A pin of 30 mm carries the bearing of a heavily loaded robot link inside a fork, and this part joins the pin's free end to the fork's far cheek. Take the end face of the bearing's inner ring as zero. The pin runs on for 25 mm and has an M10 thread, 20 mm deep, in its end. A 36 mm seal lip runs from 3.5 to 10.5 mm. The cheek, of ductile iron or cast aluminium A356-T6 and bored 36 mm, lies from 17 to 52 mm, and beyond it is free space. The part must clamp the inner ring against the pin's shoulder, and be fitted and removed through the cheek. It passes 30 kN sideways into the cheek, reversing. We make 1,000 a year.

One turned sleeve can do three jobs: clamp the ring, give the seal a land and fill the cheek's bore. It is 54 mm long and 35.96 mm outside, so it slides through the 36 mm bore and ends 2 mm beyond the cheek. There, 30 kN over 36 x 35 mm is 24 MPa on average. But the pin ends 8 mm into the cheek, so the load sits about 13.5 mm off the cheek's middle, and the inner edge sees up to 24 x (1 + 6 x 13.5 / 35), or about 80 MPa. The weaker cheek, of aluminium, yields at 165 MPa or more and bears that.

A 30.06 mm bore slips over the pin and is 27 mm deep, 2 mm more than the pin's free end. That gap matters: the M10 screw pulls the sleeve onto the bearing ring and not onto the pin. The nose that presses on the ring is 31 to 35 mm across, or 207 mm². A fully tightened M10 of about 50 kN gives 240 MPa there, so I take 42CrMo4 and not mild steel.

The screw's head sinks into an 18.5 mm counterbore, 10.5 mm deep. A plain counterbore leaves nothing to draw the sleeve out by: only 2 mm of it stands out of the cheek, and the pin blocks it from behind. So the counterbore has an M20x1.5 thread for a puller that stands on the cheek. The thread is 6 mm long, which leaves the tap three pitches to run out, and the screw's 16 mm head still passes through it. The seats are ground for seal and fit, and zinc keeps rust off.

The part in OpenSCAD (millimetres):

```openscad
// Link sleeve, along z. The end face of the bearing's inner ring, the brief's zero, is at z = 80, and the cheek lies from z = 97 to 132.

$fn = 96;

SINK = [18, 10.5];  // the M10 screw's counterbore: diameter and depth
HOLE_BREAK = 0.5;
ROD_BEARING = [30, 55, 34];
EYE_W = 52;
EYE_LIP = 11;
CLEVIS = [-48, -13, 54, 84];  // the four faces of the fork's two cheeks, the far cheek first
LINK_Y = 19;
LINK_RACE = CLEVIS[3] - (LINK_Y - EYE_W / 2 + EYE_LIP + ROD_BEARING[2]);
LINK_PIN_END = 105;
SLEEVE_END = 134;
SLEEVE_START = LINK_RACE + ROD_BEARING[2];
LINK_SLEEVE = [
    [15.5, SLEEVE_START],
    [17.5, SLEEVE_START],
    [17.98, SLEEVE_START + 1],
    [17.98, SLEEVE_END - 1],
    [17, SLEEVE_END],
    [9.25, SLEEVE_END],
    [9.25, SLEEVE_END - SINK[1]],
    [5.5, SLEEVE_END - SINK[1]],
    [5.5, LINK_PIN_END + 2],
    [15.03, LINK_PIN_END + 2],
    [15.03, SLEEVE_START + 0.5]
];

// A threaded hole down from z = 0, at the thread's full diameter, with its mouth countersunk.
module tapped_hole(d, depth) {
    r = d / 2;
    rotate_extrude()
        polygon([
            [0, -depth],
            [r, -depth],
            [r, -HOLE_BREAK],
            [r + HOLE_BREAK + 1, 1],
            [0, 1]
        ]);
}

difference() {
    rotate_extrude()
        polygon(LINK_SLEEVE);

    // the puller's thread, in the mouth of the screw's counterbore
    translate([0, 0, SLEEVE_END])
        tapped_hole(d = 20, depth = 6);
}
```
